Behind the impeller of a duct fan the air still spins. Six identical plates, 60° apart, must straighten it before the outlet. Design the plate.

Take z rearward from the rear face of the motor bracket, and r from the axis.

- Rear wall, 0.76 mm galvanised steel: at r 115 its inner face is at z 37.8. It slopes 16°, coming forward as r grows. It is straight from r 94 to 135; inside r 94 it curves back into the outlet, 157.5 mm in bore. The plate is fixed here.
- Side wall: 154.2 mm inside radius up to z −4, then closing in at 15°.
- Bracket: at two stations it fills everything in front of z 0 out to r 130. Beyond that its legs leave 12 mm free either side of the station's centreline. Its two flanges, 42 mm either side of the line through these two stations, stand back to z 23.7 and run 112 mm each way from the axis.
- At the top station a 6 mm cable runs along the centreline, and a thin wire 21 mm to one side.
- Impeller: radius 111, rear face at z −11.7.

The air's torque is 0.25 N m over all six. That makes 180,000 plates a year, in damp air up to 60 °C.

Load hardly matters: 0.25 N m over six plates at a radius of 100 mm is about 0.4 N each. What counts is one cheap shape that fits all six stations. It is stamped and bent from 0.76 mm galvanised steel in a progressive die.

A tab, 36 mm long and 16 mm wide, is bent up along the rear edge to the wall's 16° slope. It has room for two spot welds. A 4 mm hole locates the plate in the welding jig.

The blade stands 9 to 9.8 mm to one side of the centreline, so at the top station it passes between cable and wire. It runs from r 62 to 151; at the other four stations its inner end clears the bracket's flanges by 6.5 mm or more. Its front edge stays 2.7 mm behind the bracket out to r 134. There it steps forward 21 mm, between the bracket's legs, to meet the spinning air early. The rear edge follows the wall about 1.8 mm away, and inside r 94 runs straight on into the outlet's mouth.

The part in CadQuery (millimetres):

```python
"""Guide vane. It takes the swirl out of the air on its way to the outlet. Its nose reaches past the bracket; its tab is spot welded to the back wall.

Here z runs rearward from the fan's inlet: the bracket's rear face, the brief's z 0, is at z 130.28. x is r, along the station's centreline."""

from math import atan2, cos, radians, sin, tan
import cadquery as cq

SHEET = 0.76
SPIGOT_R = 159 / 2  # the outlet, a male end for 160 round duct, EN 1506
BAND_R = 156
RIM_R = BAND_R - SHEET - 0.3
CONE_FROM, CONE_TO, CONE_ANGLE, NECK_Z = 126, 160, 15, 179
KNEE_R = RIM_R - (CONE_TO - CONE_FROM) * tan(radians(CONE_ANGLE))
BRIDGE_L = 260
VANE_BEND = 1
JIG_AT = (100, 150)
JIG_D = 4
TAB_R, TAB_L, TAB_W, TAB_SAG = 115, 36, 16, 0.08  # the flat tab stands on its edges in the wall's hollow
VANE_IN, VANE_STEP, VANE_OUT, VANE_KNEE, VANE_NOSE, VANE_Z = 62, BRIDGE_L / 2 + 4, 151, 142, 112, 133
VANE_SIDE, SLOPE = TAB_W / 2 + VANE_BEND + SHEET, atan2(NECK_Z - CONE_TO, KNEE_R - SPIGOT_R)
TAB_Z = NECK_Z - (TAB_R - SPIGOT_R) * tan(SLOPE) - (SHEET + TAB_SAG) / cos(SLOPE)
HEEL_IN, HEEL_OUT = (TAB_Z - (r - TAB_R) * tan(SLOPE) - (VANE_BEND + SHEET) / cos(SLOPE) for r in (VANE_IN, VANE_KNEE))
VANE = [(VANE_IN, VANE_Z, 4), (VANE_STEP, VANE_Z, 3), (VANE_STEP, VANE_NOSE, 4), (VANE_OUT, VANE_NOSE, 4), (VANE_OUT, CONE_FROM, 12),
        (VANE_KNEE, HEEL_OUT, 14), (VANE_IN, HEEL_IN, 10)]
TAB = cq.Plane(origin=(TAB_R, 0, TAB_Z), xDir=(0, 1, 0), normal=(cos(SLOPE), 0, -sin(SLOPE)))

side = cq.Workplane("XZ", origin=(0, VANE_SIDE, 0))

vane = side.polyline([row[:2] for row in VANE]).close().extrude(SHEET)
for x, z, radius in VANE:
    corner = cq.selectors.NearestToPointSelector((x, VANE_SIDE - SHEET / 2, z))
    vane = vane.edges("|Y").edges(corner).fillet(radius)

tab = (
    cq.Workplane(TAB)
    .moveTo(-TAB_W / 2, 0)
    .lineTo(TAB_W / 2, 0)
    .radiusArc((VANE_SIDE, -VANE_BEND - SHEET), VANE_BEND + SHEET)
    .lineTo(VANE_SIDE, -TAB_W / 2)
    .lineTo(VANE_SIDE - SHEET, -TAB_W / 2)
    .lineTo(VANE_SIDE - SHEET, -VANE_BEND - SHEET)
    .radiusArc((TAB_W / 2, -SHEET), -VANE_BEND)
    .lineTo(-TAB_W / 2, -SHEET)
    .close()
    .extrude(TAB_L / 2, both=True)
)

jig_hole = side.moveTo(*JIG_AT).circle(JIG_D / 2).extrude(2 * SHEET, both=True)

result = vane.union(tab).cut(jig_hole)
```
